- Job: spreads gas over a 300 mm wafer and is its RF electrode. 200 a year.
- Datum: mounting face z = 0. Outlet face z = 25, flat within 0.1 mm. Isolator bore 344 mm; keep 1 to 3 mm clear.
- Cooled aluminium backplate, carrying RF and heat: twelve solid M5 screws, 330 mm circle, from 0°, 8 mm deep, 4 kN each; solid 4 h8 pins, 6 mm long, same circle, 15° and 195°. Plate runs up to 30 °C hotter.
- Removable gas baffle: 319.5 mm disc, underside at z = 8, seal load 5 kN. Eight ears, 8 mm wide, reach radius 167. Six take vented M3 screws on a 326 mm circle, from 45° every 60°, to z = 13. Two, at 135° and 315°, have tapped through-holes there.
- Middle at most 10 °C above rim at 100 W.
- Vacuum, fluorine plasma, 150 °C. No trapped air, including around the baffle. Outlets wipeable from both ends.
- Small drills reach ten diameters.

Heat, RF and fluorine together point to bare aluminium 6061-T6, turned from a solid disc as an open cup. A 9.5 mm face keeps the middle 100 / (4π × 167 × 0.0095) = 5 °C above its edge, before holes and joint.

The 3,288 outlets are 1 mm across, so 9.5 diameters deep. Their 313 mm field overlaps the wafer, and the 316 mm bore leaves every inlet open.

A 320 mm recess, 8 mm deep, forms the baffle's ledge. Its pockets are 9 mm wide and stop 2.5 mm inside the outer wall. Two reliefs across the ledge, under the tapped ears, vent the space around the baffle.

The outside is 340 mm, 2 mm clear of the isolator, with a 5 mm edge radius against arcing. One pin gets a round hole, the other a radial slot with 1 mm of play either way; growth is 0.23 mm. Because screws and pins are solid, slanted 1.5 mm vents lead from the foot of their holes into the bore.

The part in build123d (millimetres):

```python
"""Faceplate."""

from math import cos, hypot, radians, sin
from build123d import *

BODY_D = 340
HEIGHT = 25
EDGE_R = 5
EDGE_BREAK = 0.5
FACE_T = 9.5
CEILING = HEIGHT - FACE_T
PLENUM_D, PLENUM_R = 316, 1  # wider than the hole field, so that every inlet lies open to tools and sight
SEAT_D, SEAT_DEPTH = 320, 8  # recess and ledge that bear the gas baffle and its seal's load
HOLE_D = 1
HOLE_PITCH = 4.25
ROW_PITCH = HOLE_PITCH * sin(radians(60))
FIELD_D = 313
MOUNT_PCD, MOUNT_N = 330, 12
MOUNT_D, MOUNT_PITCH, MOUNT_DEPTH = 5, 0.8, 10
PIN_N, PIN_ANGLE = 2, 15
PIN_D, PIN_DEPTH, PIN_DRILL_D = 4, 8, 3.8
SLOT_L, SLOT_ANGLE = 6, PIN_ANGLE + 180  # lets the plate grow 1 mm against the backplate
DRILL_DEPTH = 16  # of every blind hole, from the flange face
VENT_D, VENT_Z, VENT_SLANT = 1.5, 11, 30
VENT_L = (MOUNT_PCD - PLENUM_D) / 2 / cos(radians(VENT_SLANT))
VENT_SPOT_D, VENT_SPOT_DEPTH = 2.5, 1
EAR_PCD = 326
EAR_ROOT_R = 2.5
POCKET_W, POCKET_ANGLE = 9, 45
JACK_N, JACK_ANGLE = 2, 90
RELIEF_W, RELIEF_DEPTH = 6, 1  # across the ledge under each tapped ear: vents the space around the baffle
SCREW_N = 6
SCREW_D = 3
SCREW_PITCH = 0.5
SCREW_DEPTH = SEAT_DEPTH + 6


def gas_holes():
    """A triangular grid less every third point, centred on the axis: 3288 holes."""
    n = int(FIELD_D / HOLE_PITCH)
    grid = [(i * HOLE_PITCH / 2, j * ROW_PITCH) for i in range(-n, n + 1) for j in range(-n, n + 1)
            if i % 3 and (i + j) % 2 == 0]
    return [at for at in grid if hypot(*at) <= FIELD_D / 2]


def vent_mouths():
    """A plane at each vent's mouth, its normal pointing out of the hole."""
    places = [*PolarLocations(PLENUM_D / 2, MOUNT_N), *PolarLocations(PLENUM_D / 2, PIN_N, PIN_ANGLE)]
    return [Plane(place * Pos(0, 0, VENT_Z) * Rot(0, -90 - VENT_SLANT, 0)) for place in places]


def corners(section, d, z, n=1):
    """The n corners of a half section that lie nearest to diameter d at height z."""
    return section.vertices().sort_by_distance((d / 2, z))[:n]


def eared_disc(d, ear_w, turn=0):
    """Outline of the baffle's seat: a disc with a pocket for each ear."""
    with BuildSketch() as disc:
        Circle(d / 2)
        for count, angle in ((SCREW_N, 0), (JACK_N, JACK_ANGLE)):
            with PolarLocations((EAR_PCD - ear_w) / 2, count, turn + angle):
                SlotCenterToCenter(ear_w, ear_w)
        flanks = disc.edges().filter_by(GeomType.LINE)
        fillet([flank.vertices().sort_by_distance((0, 0))[0] for flank in flanks], EAR_ROOT_R)
    return disc.sketch


def faceplate_section():
    """Half section of the turned cup, as (radius, height)."""
    with BuildSketch() as section:
        Rectangle(BODY_D / 2, HEIGHT, align=Align.MIN)
        Rectangle(PLENUM_D / 2, CEILING, align=Align.MIN, mode=Mode.SUBTRACT)
        fillet(corners(section, BODY_D, HEIGHT), EDGE_R)
        fillet(corners(section, PLENUM_D, CEILING), PLENUM_R)
        chamfer(corners(section, BODY_D, 0), EDGE_BREAK)
    return section.sketch


section, seat, mouths = faceplate_section(), eared_disc(SEAT_D, POCKET_W, POCKET_ANGLE), vent_mouths()
with BuildPart() as faceplate:
    with BuildSketch(Plane.XZ):
        add(section)
    revolve(axis=Axis.Z)
    # Seat, reliefs and threads for the gas baffle
    extrude(seat, SEAT_DEPTH, mode=Mode.SUBTRACT)
    with BuildSketch(Plane.XY.offset(SEAT_DEPTH)):
        with PolarLocations((EAR_PCD - POCKET_W) / 2, JACK_N, POCKET_ANGLE + JACK_ANGLE):
            SlotCenterToCenter(POCKET_W, RELIEF_W)
    extrude(amount=RELIEF_DEPTH, mode=Mode.SUBTRACT)
    with PolarLocations(EAR_PCD / 2, SCREW_N, POCKET_ANGLE):
        Hole(SCREW_D / 2, SCREW_DEPTH)
        Hole((SCREW_D - SCREW_PITCH) / 2, DRILL_DEPTH)
    # Mounting threads, pin hole and slot, and their vents
    with PolarLocations(MOUNT_PCD / 2, MOUNT_N):
        Hole(MOUNT_D / 2, MOUNT_DEPTH)
        Hole((MOUNT_D - MOUNT_PITCH) / 2, DRILL_DEPTH)
    with PolarLocations(MOUNT_PCD / 2, PIN_N, PIN_ANGLE):
        Hole(PIN_DRILL_D / 2, DRILL_DEPTH)
    with BuildSketch():
        with PolarLocations(MOUNT_PCD / 2, 1, PIN_ANGLE):
            Circle(PIN_D / 2)
        with PolarLocations(MOUNT_PCD / 2, 1, SLOT_ANGLE):
            SlotOverall(SLOT_L, PIN_D)
    extrude(amount=PIN_DEPTH, mode=Mode.SUBTRACT)
    with Locations(*mouths):
        CounterBoreHole(VENT_D / 2, VENT_SPOT_D / 2, VENT_SPOT_DEPTH, VENT_L)
    # Gas holes
    with Locations(*[(x, y, HEIGHT) for x, y in gas_holes()]):
        Hole(HOLE_D / 2, FACE_T)

result = faceplate.part
```
